Where a drive tray fills an opening in a server's front, this piece continues the electrical shield. Datum: x rearward from the tray's front, y left, z up; mm.
- Clamped between a plastic body (rear face x 24.5) and a metal wall, 76.4 × 15.5.
- Must clear: 2.2 screws at y ±28.5, z 11; a 4.2 spring at y −27.85, z 6; a tongue 6.5 × 1.1 at y 0, z 0; light pipes outside y −33.6, z 6.6 to 12.
- Touch the tray above across a gap of 0.3 to 0.7, and both bay walls across 0.55. Give the tray below a flat landing, flush with z 0.
- Body's roof pockets: y ±9.4 (13.4 wide) and ±28.5 (16 wide), x 14.2 to 24.5, down to z 14.3, but to z 11.3 ahead of x 17.8 and to z 13.5 behind x 23; floor recess 0.1 deep from x 16.3.
- Room for the side contacts: openings through the body's sides into its hollow, x 20 to 24.5, z 1.6 to 6; reliefs 2 deep in the metal's sides, back to x 28.7, z 1.7 to 5.8.
- The left contact slides across a 10 long cutout in the bay wall.
- Air windows: y −23.6 to −14, −11 to −1.4 and 1.4 to 25.6; holes at most 6 across.
- 200,000 a year.

Contact on four sides and a vented panel can all come from one strip. I stamp it progressively from full-hard stainless 301, 0.08 thick, so that it stays springy at small gaps.

The panel has 27 holes of 4.4 × 3.4, each 4.9 across its rounded corners, grouped over the three air windows. Four arches rise about 1.7 above the tray. Each has a 1.8 slot along it, and its tip dips into the roof pocket so that it cannot snag. The smallest gap is the hardest case; the stress there is estimated near 1,290 MPa, above full-hard 301's minimum yield of about 965 MPa. Expect the arches to take some set; they must be tested for how much, and for whether they still reach across 0.7.

Below, the strip folds forward into a sole that lies in the 0.1 recess, split round the tongue. Each side has a hairpin finger that stands 1.2 proud. The left one keeps its loop inside the tray's width and leaves it by a 25 degree ramp, so the cutout's edge lifts it instead of catching it. Inside bend radii are 0.6 or more.

The part in FreeCAD (millimetres):

```python
"""EMI spring."""

import FreeCAD as App
import Part
from FreeCAD import Vector
import math

HEIGHT = 15.5
DEPTH = 24.5
PLAY = 0.2
STRIP_T = 0.08
BEND_R, CLIP_R = 0.6, 0.9  # across and along the rolling direction
PANEL_Y, PANEL_Z = 36, (BEND_R + STRIP_T + 0.1, 14.6)
PIPE_NOTCH, TONGUE_NOTCH = (-33.6, 6.6, 12), (3.5, 1.3)  # y, z0, z1; half width, height
ARCHES = [(-28.5, 15), (-9.4, 12.4), (9.4, 12.4), (28.5, 15)]  # y, width
ARCH = [(0.3, 50, BEND_R), (0.5, 65, 6), (1.8, 60, BEND_R), (0.2, 0, 0)]
ARCH_SLOT, ARCH_SLOT_X = 1.8, (17.3, 24.1)
SOLE_X = 16.5  # the sole lies flush under the housing, where the next tray's arches land
SOLE = [(0.1, -90, BEND_R), (DEPTH - BEND_R - SOLE_X, 0, 0)]
CLIP = [(0.25, -90, CLIP_R), (1.8, 90, CLIP_R), (0.2, 90, CLIP_R), (0.6, 25, CLIP_R), (0.2, -50, CLIP_R), (0.3, 55, 1.5), (2.4, 0, 0)]
LEFT_CLIP = [CLIP[0], (0.2, -45, CLIP_R), (0.6, 100, CLIP_R), (0.2, 100, CLIP_R), (2.5, 45, 1.5), (3.6, 0, 0)]
CLIP_Z = (2, 5.6)
AIR_HOLE, AIR_R, AIR_PITCH, AIR_Z, AIR_ROWS = (4.4, 3.4), 0.8, (4.9, 3.8), 7.3, 3
AIR_FIELDS = [(-18.8, 2), (-6.2, 2), (13.5, 5)]  # y, columns; the cross wall has a window behind each
FIXINGS, FIXING_D = [(-28.5, 11), (28.5, 11)], 2.5  # y, z of the housing screws
COLUMN_Y = -33.2
SLANT_Y = -22.7
LATCH_Z = 6
BUTTON_Y = (COLUMN_Y + PLAY, SLANT_Y)
PUSH_Y = sum(BUTTON_Y) / 2
CUP_D = 4.8


def polar(origin, along, angle, across=0):
    """The point so far along, and to the left of, a ray from origin."""
    c, s = math.cos(math.radians(angle)), math.sin(math.radians(angle))
    return origin[0] + along * c - across * s, origin[1] + along * s + across * c


def side_plane(y):
    """A sketch in x and z, which extrudes toward -y."""
    return App.Placement(Vector(0, y, 0), App.Rotation(Vector(1, 0, 0), 90))


def ribbon(plane, start, heading, steps, width):
    """A bent strip, its section drawn on the plane."""
    # Each span of the centre line runs between two stations: a point and a heading
    here, spans = (start, heading), []
    for run, angle, radius in steps:
        there = (polar(here[0], run, here[1]), here[1])
        spans.append((here, None, there))
        here = there
        if angle:
            r = math.copysign(radius + STRIP_T / 2, angle)
            centre = polar(here[0], 0, here[1], r)
            mid, there = [(polar(centre, 0, here[1] + a, -r), here[1] + a) for a in (angle / 2, angle)]
            spans.append((here, mid, there))
            here = there

    def side(station, across):
        return Vector(*polar(station[0], 0, station[1], across), 0)

    def draw(begin, mid, end, across):
        if mid:
            return Part.Arc(side(begin, across), side(mid, across), side(end, across)).toShape()
        return Part.LineSegment(side(begin, across), side(end, across)).toShape()

    # Out along the left side, back along the right
    t = STRIP_T / 2
    first = spans[0][0]
    edges = [draw(begin, mid, end, t) for begin, mid, end in spans]
    edges.append(Part.LineSegment(side(here, t), side(here, -t)).toShape())
    edges += [draw(end, mid, begin, -t) for begin, mid, end in reversed(spans)]
    edges.append(Part.LineSegment(side(first, -t), side(first, t)).toShape())

    strip = Part.Face(Part.Wire(edges)).extrude(Vector(0, 0, width))
    strip.Placement = plane
    return strip


middle = DEPTH + STRIP_T / 2
notch_y, notch_z0, notch_z1 = PIPE_NOTCH
tongue_y, tongue_z = TONGUE_NOTCH
outline = [
    (-PANEL_Y, PANEL_Z[0]),
    (-tongue_y, PANEL_Z[0]),
    (-tongue_y, tongue_z),
    (tongue_y, tongue_z),
    (tongue_y, PANEL_Z[0]),
    (PANEL_Y, PANEL_Z[0]),
    (PANEL_Y, PANEL_Z[1]),
    (-PANEL_Y, PANEL_Z[1]),
    (-PANEL_Y, notch_z1),
    (notch_y, notch_z1),
    (notch_y, notch_z0),
    (-PANEL_Y, notch_z0),
]
points = [Vector(DEPTH, y, z) for y, z in outline]
spring = Part.Face(Part.makePolygon(points + points[:1])).extrude(Vector(STRIP_T, 0, 0))

vent = Part.makeBox(STRIP_T, *AIR_HOLE, Vector(DEPTH, -AIR_HOLE[0] / 2, AIR_Z - AIR_HOLE[1] / 2))
corners = [e for e in vent.Edges if abs(e.tangentAt(e.FirstParameter).x) > 0.9]
vent = vent.makeFillet(AIR_R, corners)
holes = []
for y, columns in AIR_FIELDS:
    for column in range(columns):
        for row in range(AIR_ROWS):
            dy = (column - (columns - 1) / 2) * AIR_PITCH[0]
            dz = (row - (AIR_ROWS - 1) / 2) * AIR_PITCH[1]
            holes.append(vent.translated(Vector(0, y + dy, dz)))
holes.append(Part.makeCylinder(CUP_D / 2, STRIP_T, Vector(DEPTH, PUSH_Y, LATCH_Z), Vector(1, 0, 0)))
for y, z in FIXINGS:
    holes.append(Part.makeCylinder(FIXING_D / 2, STRIP_T, Vector(DEPTH, y, z), Vector(1, 0, 0)))
spring = spring.cut(holes)

strips = []

# The sole, to each side of the frame's tongue
for y in (PANEL_Y, -tongue_y):
    strips.append(ribbon(side_plane(y), (middle, PANEL_Z[0]), -90, SOLE, PANEL_Y - tongue_y))

# Four slotted arches
for y, width in ARCHES:
    arch = ribbon(side_plane(y + width / 2), (middle, PANEL_Z[1]), 90, ARCH, width)
    slot = Part.makeBox(
        ARCH_SLOT_X[1] - ARCH_SLOT_X[0], ARCH_SLOT, HEIGHT, Vector(ARCH_SLOT_X[0], y - ARCH_SLOT / 2, PANEL_Z[1])
    )
    strips.append(arch.cut(slot))

# A hairpin finger at each side
clip_plane = App.Placement(Vector(0, 0, CLIP_Z[0]), App.Rotation())
left_steps = [(run, -angle, radius) for run, angle, radius in LEFT_CLIP]
strips.append(ribbon(clip_plane, (middle, PANEL_Y), 90, left_steps, CLIP_Z[1] - CLIP_Z[0]))
strips.append(ribbon(clip_plane, (middle, -PANEL_Y), -90, CLIP, CLIP_Z[1] - CLIP_Z[0]))

result = spring.fuse(strips).removeSplitter()
Part.show(result)
```
